The rod carries a small air cylinder's force from its piston to the customer's load. Positions run forward from the rod's rear end.

- Piston: soft aluminium, 6.5 mm bore, slid on from the rear; covers x = 0.8 to 16.9 and must stop there
- Magnet holder: soft aluminium, 8 mm bore, slid on from the front; covers x = 16.9 to 24.2
- Both stay fixed for life; each outer end is a lip 0.9 mm thick
- No air may pass between rod and piston; 1 mm cord available
- Runs in an 8 mm bronze bushing and a nitrile lip seal, fed through them tip first
- With the rod in, the seal's heel is at x = 70.3 and the body's front at x = 71.8
- Customer's thread M6 x 1, tip at x = 90.8, held by a spanner while tightening
- 800 N stop blow
- Unoiled air
- Quantity: 10,000 a year

Seal and bushing want a smooth rod that does not rust. I turn it from 303, which cuts freely, then grind the 7.97 mm running diameter.

At the rear a 6.47 mm neck leaves a shoulder at x = 16.9 on which the piston stops. Two grooves, 1.1 mm wide and about 0.5 mm deep, receive the two lips when they are swaged in. Between them a groove with a 5 mm root holds the cord ring that seals the piston.

The M6 thread has 12 mm of length from the tip, then an undercut of 4.6 mm, the weakest section for the load: 800 / 16.6 = 48 MPa. Flats 6 mm apart take the spanner. They run out in 30 degree ramps, which lift the seal's lip as the rod is fed in and end just ahead of its heel when the rod is in.

The model, in CadQuery:

```python
"""Rod 20."""

from math import radians, tan
import cadquery as cq

length = 76
stroke, front_wall = 30, 18
rod_d, rod_out, thread_d, thread_length, tip_length = 8, 19, 6, 12, 14
flats, flats_length = 6, 4.5  # spanner flats
land_length = 7
PITCH = 1.0  # ISO 261 coarse
EDGE = 0.3  # broken edges and lead-ins
LEAD_ANGLE = 30  # of the cones and ramps that a seal passes
POCKET_X = 5.9
CORD_GROOVE = 1.3
CORD_DEPTH = 0.75
ROD_X, ROD_PLAY, ROD_LEAD, PISTON_GASKET_X = 4.2, 0.03, 0.5, 9
NECK_STEP, NECK_R = 0.75, 0.2  # the shoulder on which the piston stops
FLATS_R = 3  # where the spanner flats blend into their ramps
RELIEF_DEPTH = 0.7  # of the pitch: the thread's undercut and the tip's chamfer
LAND_X = 10.2
STROKE_OVER = 0.5  # the middle of the stroke's tolerance, 0 to +1
HUB_LENGTH = 1.6
LIP_GROOVE = 1.1
LIP_DEPTH = 0.5
BUMPER_T = 2
MAGNET_T, MAGNET_NIP = 4, 0.1  # the rubber magnet is nipped by the holder
LEAD_SLOPE = tan(radians(LEAD_ANGLE))
PISTON_X = POCKET_X + BUMPER_T  # the shoulder under the rear bumper

floor_x = length - front_wall
tip_x = length + rod_out
shoulder_x = tip_x - tip_length
relief_d = thread_d - 2 * RELIEF_DEPTH * PITCH
neck_d = rod_d - 2 * NECK_STEP
magnet_x = LAND_X + land_length
butt_x = magnet_x + MAGNET_T - MAGNET_NIP  # where the piston meets the rod's shoulder and the magnet holder
travel = stroke + STROKE_OVER
holder_x = floor_x - travel - BUMPER_T  # the shoulder under the front bumper
rod_grooves = [  # start, width, root diameter
    (PISTON_X - HUB_LENGTH - LIP_GROOVE, LIP_GROOVE, neck_d - 2 * LIP_DEPTH),
    (PISTON_GASKET_X, CORD_GROOVE, neck_d - 2 * CORD_DEPTH),
    (holder_x + HUB_LENGTH, LIP_GROOVE, rod_d - 2 * LIP_DEPTH),
]

r, neck_r = (rod_d - ROD_PLAY) / 2, (neck_d - ROD_PLAY) / 2
butt, shoulder, tip = (x - ROD_X for x in (butt_x, shoulder_x, tip_x))
thread_start, flank = tip - thread_length, (thread_d - relief_d) / 2
rod = (
    cq.Workplane("XY")
    .moveTo(0, 0)
    .lineTo(0, neck_r - EDGE)
    .lineTo(EDGE, neck_r)
    .lineTo(butt - NECK_R, neck_r)
    .tangentArcPoint((butt, neck_r + NECK_R), relative=False)
    .lineTo(butt, r)
    .lineTo(shoulder - ROD_LEAD, r)
    .lineTo(shoulder, r - EDGE)
    .lineTo(shoulder, relief_d / 2)
    .lineTo(thread_start, relief_d / 2)
    .lineTo(thread_start, thread_d / 2)
    .lineTo(tip - flank, thread_d / 2)
    .lineTo(tip, relief_d / 2)
    .lineTo(tip, 0)
    .close()
    .revolve(360, (0, 0, 0), (1, 0, 0))
)
for x, width, root_d in rod_grooves:
    groove = (
        cq.Workplane("YZ", origin=(x - ROD_X, 0, 0))
        .circle(rod_d / 2)
        .circle(root_d / 2)
        .extrude(width)
    )
    rod = rod.cut(groove)

# The flats run out in ramps, which lift the seal's lip as the rod is fed in
foot, rise = shoulder - flats_length, rod_d - flats
flat = (
    cq.Workplane("XY")
    .polyline([
        (shoulder, flats / 2),
        (foot, flats / 2),
        (foot - rise / LEAD_SLOPE, flats / 2 + rise),
        (shoulder, flats / 2 + rise),
    ])
    .close()
    .extrude(rod_d / 2, both=True)
    .edges("|Z").edges("<Y").edges("<X")
    .fillet(FLATS_R)
)

result = rod.cut(flat).cut(flat.mirror("XZ"))
```
